On a motor gearbox's output shaft, this small gear drives one track of a 40 kg robot, through a spur gear of module 2 with 38 teeth, a 20 degree pressure angle and a 14 mm face, whose axis lies 60 mm straight below and whose faces lie 1 mm further from the motor than the ends of this gear's seat. The shaft is 12 mm in diameter, with a seat 14 mm long between a shoulder and a circlip, and a 4 mm wide key, 12 mm long with round ends, that stands 1.5 mm proud. It turns at 183 rpm in both directions, carries 6.3 N m steadily and 11.9 N m at peak, runs greased in a dry hull, and must put up with the lower gear being moved 1.5 mm sideways when the track is tensioned; 60 are needed a year.

With 60 mm between axes and 38 teeth of module 2 below, this gear has 22 teeth, enough to avoid undercut. It is hobbed from 42CrMo4, and the keyway is broached.

At peak the tooth force is 11.9 / 0.022 = 541 N. The two gears overlap over 13 mm of their faces, and there that is about 541 / (13 × 2 × 0.33) = 63 MPa at the tooth root, so the gear needs no more width than its seat gives. A plain disc without a hub fills the 14 mm between shoulder and circlip.

The key is loaded harder: 1,980 N on 8 × 1.5 mm is 165 MPa, which is a good reason to use alloy steel. The keyway is 1.8 mm deep and leaves 11.7 mm of metal below the teeth.

Moving the lower gear 1.5 mm sideways lengthens the centre distance by only 0.02 mm. The tooth spaces are cut 0.12 mm wider than half the pitch, for backlash.

The part in build123d (millimetres):

```python
"""Pinion."""

import math
from dataclasses import dataclass
from functools import cache
from build123d import *

Z = Vector(0, 0, 1)
BOTH = (-1, 1)
LEAD_IN = 0.5  # chamfer on seats, spigots and shaft ends


def revolved(points):
    """The solid that an outline of (radius, z) sweeps about z."""
    return Solid.revolve(Face(Wire.make_polygon([(r, 0, z) for r, z in points])), 360, Axis.Z)


@dataclass(frozen=True)
class Turned:
    """A round form along z from start. outer and inner: (diameter, z at which it ends); grooves: (diameter, z, width)."""
    start: float
    outer: list
    inner: list = ()
    grooves: list = ()
    edge: float = LEAD_IN
    cones: tuple = ()  # the steps of outer that taper from the diameter before
    reliefs: list = ()  # grooves in the bore

    @property
    def end(self):
        return self.outer[-1][1]

    def side(self, steps):
        """Corner points of the outside or the bore, from start to end, with the outer corners chamfered."""
        way, points = 1 if steps is self.outer else -1, []
        cones = self.cones if way > 0 else ()
        for k, (d, z1) in enumerate(steps):
            if k in cones:
                points.append((d / 2, z1))
                continue
            z0 = steps[k - 1][1] if k else self.start
            for z, n, toward in ((z0, k - 1, 1), (z1, k + 1, -1)):
                rise = way * (d - steps[n][0]) / 2 if 0 <= n < len(steps) else d
                c = min(self.edge, rise / 2, (z1 - z0) / 3) if d and n not in cones else 0
                points += [(d / 2 - way * c, z), (d / 2, z + toward * c)][::toward] if c > 0 else [(d / 2, z)]
        return points


def turn(form):
    """Adds a turned form to the part that is being built."""
    bore = form.side(form.inner or [(0, form.end)])
    add(revolved(form.side(form.outer) + bore[::-1]))
    for d, z, width in form.grooves:
        add(revolved([(d / 2, z), (d, z), (d, z + width), (d / 2, z + width)]), mode=Mode.SUBTRACT)
    for d, z, width in form.reliefs:
        add(revolved([(0, z), (d / 2, z), (d / 2, z + width), (0, z + width)]), mode=Mode.SUBTRACT)


@dataclass(frozen=True)
class Key:
    """DIN 6885 A key, with the depth of its seat in the shaft and of its way in the hub."""
    width: float
    length: float
    seat: float
    way: float

    @property
    def height(self):
        return math.floor(self.seat + self.way)


def cut_keyway(key, bore_d, place=Location(), length=400):
    with Locations(place):
        Box(bore_d / 2 + key.way, key.width, length, align=(Align.MIN, Align.CENTER, Align.CENTER), mode=Mode.SUBTRACT)


@dataclass(frozen=True)
class Teeth:
    """Involute teeth of 20 degrees, with a gap on +x."""
    module: float
    count: int
    backlash: float

    @property
    def radius(self):
        return self.module * self.count / 2

    @property
    def tip_d(self):
        return self.module * (self.count + 2)


def involute(radius, alpha, width, r, side):
    """The point at r on one flank of a gap that has this width and pressure angle at the pitch radius."""
    roll = math.acos(min(radius * math.cos(alpha) / r, 1))
    a = width / (2 * radius) + math.tan(roll) - roll - (math.tan(alpha) - alpha)
    return Vector(r * math.cos(a), side * r * math.sin(a))


def tooth_gaps(teeth, tip_r):
    """One face for each gap of a gear whose blank has the radius tip_r."""
    alpha = math.radians(20)
    base, root = teeth.radius * math.cos(alpha), teeth.radius - 1.25 * teeth.module
    width = math.pi * teeth.module / 2 + teeth.backlash

    def flank(r, side):
        return involute(teeth.radius, alpha, width, r, side)

    low, high = max(base, root), tip_r + 0.15
    edges = [Edge.make_three_point_arc(flank(root, -1), (root, 0), flank(root, 1))]
    for side in BOTH:
        edges += [Edge.make_line(flank(root, side), flank(low, side))] if low > root else []
        edges += [Edge.make_three_point_arc(*(flank(r, side) for r in (low, (low + high) / 2, high)))]
    edges += [Edge.make_three_point_arc(flank(high, -1), (high + 0.3, 0), flank(high, 1))]
    return [Face(Wire(edges)).rotate(Axis.Z, 360 * k / teeth.count) for k in range(teeth.count)]


def cut_teeth(teeth, tip_r, z0, z1):
    add([Solid.extrude(Pos(0, 0, z0 - 1) * gap, Z * (z1 - z0 + 2)) for gap in tooth_gaps(teeth, tip_r)], mode=Mode.SUBTRACT)


PINION_KEY = Key(4, 12, 2.5, 1.8)
GEAR_W = 14
PINION_TEETH = Teeth(2, 22, 0.12)
PINION = Turned(0, [(PINION_TEETH.tip_d, GEAR_W)], [(12, GEAR_W)])


@cache
def make_pinion():
    with BuildPart() as pinion:
        turn(PINION)
        cut_keyway(PINION_KEY, 12)
        cut_teeth(PINION_TEETH, PINION_TEETH.tip_d / 2, 0, GEAR_W)
    return pinion.part


result = make_pinion()
```
